A servomotor turns the foot joint of a welding robot through one pair of spur gears, and this is the driving gear. Measured from the motor's flange face, the shaft is 22 mm in diameter and 55 mm long, with a 28 mm shoulder at 7 mm, a 6 × 6 mm key from 20 to 52 mm and an M8 thread in its end. The driven wheel has 82 teeth of module 2, lies from 44 to 64 mm, and its axis is 109 mm away. The motor gives 7.2 N·m, 21.5 at peak, at up to 3,500 rpm, reversing all day in grease. The pair may have 0.08 mm of backlash, shared equally. The room round the shaft is 66 mm wide and 72 mm deep, and 24 mm wide for another 8 mm. We need 500 a year.

The centre distance fixes the teeth: 2 × 109 / 2 − 82 = 27. At peak the tooth force is 21.5 / 0.027 = 796 N, which is mild for module 2. Bar of 42CrMo4, bought quenched and tempered, carries it without case-hardening, so nothing distorts after cutting and the teeth need no grinding.

I turn the blank, broach the keyway, grind the 22 mm bore and hob the teeth true to it. They run from 42 to 65 mm, which covers the wheel with 2 and 1 mm to spare. Each tooth is cut thin by half the backlash. Behind them a 38 mm neck reaches back to the motor's shoulder. It lies below the tooth roots, so the hob runs out freely, and it still leaves 5 mm of wall over the keyway. The gear ends 10 mm beyond the shaft, so a washer and the M8 screw can clamp it against the shoulder.

The model, in CadQuery:

```python
"""J1 pinion."""

import math
import cadquery as cq

# the J1 motor
MOTOR_1_PILOT_H = 5
MOTOR_1_SHAFT = 22
MOTOR_1_KEY = 6

GEAR_CASE_TOP = 305
J1_MODULE = 2
J1_PINION_TEETH = 27
J1_BACKLASH = 0.08
J1_GEAR_LOW = 241
J1_GEAR_W = 20


def polar(r, degrees):
    return r * math.cos(math.radians(degrees)), r * math.sin(math.radians(degrees))


def flank(module, teeth, backlash, steps=5):
    """Radius and half angle of an involute tooth of 20 degrees, from root to tip."""
    pitch, pressure = module * teeth / 2, math.radians(20)
    base, root, tip = pitch * math.cos(pressure), pitch - 1.25 * module, pitch + module
    half = (math.pi * module / 2 - backlash) / (2 * pitch) + math.tan(pressure) - pressure
    radii = [base + (tip - base) * k / (steps - 1) for k in range(steps)]
    points = [(r, math.degrees(half - math.tan(math.acos(base / r)) + math.acos(base / r))) for r in radii]
    return [(root, points[0][1])] + points


def gear_outline(module, teeth, backlash):
    half = flank(module, teeth, backlash)
    outline = cq.Workplane("XY").moveTo(*polar(half[0][0], -half[0][1]))
    for k in range(teeth):
        middle = 360 * k / teeth
        up, down = [polar(r, middle - a) for r, a in half], [polar(r, middle + a) for r, a in half[::-1]]
        after = polar(half[0][0], middle + 360 / teeth - half[0][1])
        outline = (
            outline.lineTo(*up[1])
            .spline(up[2:], includeCurrent=True)
            .threePointArc(polar(half[-1][0], middle), down[0])
            .spline(down[1:-1], includeCurrent=True)
            .lineTo(*down[-1])
            .threePointArc(polar(half[0][0], middle + 180 / teeth), after)
        )
    return outline.close()


PINION_LOW = GEAR_CASE_TOP - J1_GEAR_LOW + 1  # on the J1 motor's shaft


def tip_circle(module, teeth):
    return module * (teeth + 2)


START = MOTOR_1_PILOT_H + 2
COLLAR = 38
COLLAR_TO = PINION_LOW - J1_GEAR_W - 3
EDGE = 0.5
KEYWAY_TO = MOTOR_1_SHAFT / 2 + 2.8  # DIN 6885, 6 x 6


def tooth_gaps(module, teeth, low, high, backlash):
    """Each gear of a pair is cut thin by half of their backlash."""
    gear = gear_outline(module, teeth, backlash / 2).extrude(high - low)
    around = cq.Workplane("XY").circle(tip_circle(module, teeth) / 2 + 1).extrude(high - low)
    return around.cut(gear).translate((0, 0, low))


collar, tip, bore = COLLAR / 2, tip_circle(J1_MODULE, J1_PINION_TEETH) / 2, MOTOR_1_SHAFT / 2

blank = (
    cq.Workplane("XZ")
    .polyline([
        (collar - EDGE, START),
        (collar, START + EDGE),
        (collar, COLLAR_TO),
        (tip - EDGE, COLLAR_TO),
        (tip, COLLAR_TO + EDGE),
        (tip, PINION_LOW - EDGE),
        (tip - EDGE, PINION_LOW),
        (bore + EDGE, PINION_LOW),
        (bore, PINION_LOW - EDGE),
        (bore, START + EDGE),
        (bore + EDGE, START),
    ])
    .close()
    .revolve(360, (0, 0, 0), (0, 1, 0))
)

keyway = cq.Workplane("XY").box(KEYWAY_TO, MOTOR_1_KEY, PINION_LOW, centered=(False, True, False))

result = (
    blank
    .cut(keyway)
    .cut(tooth_gaps(J1_MODULE, J1_PINION_TEETH, COLLAR_TO - 1, PINION_LOW + 1, J1_BACKLASH))
)
```
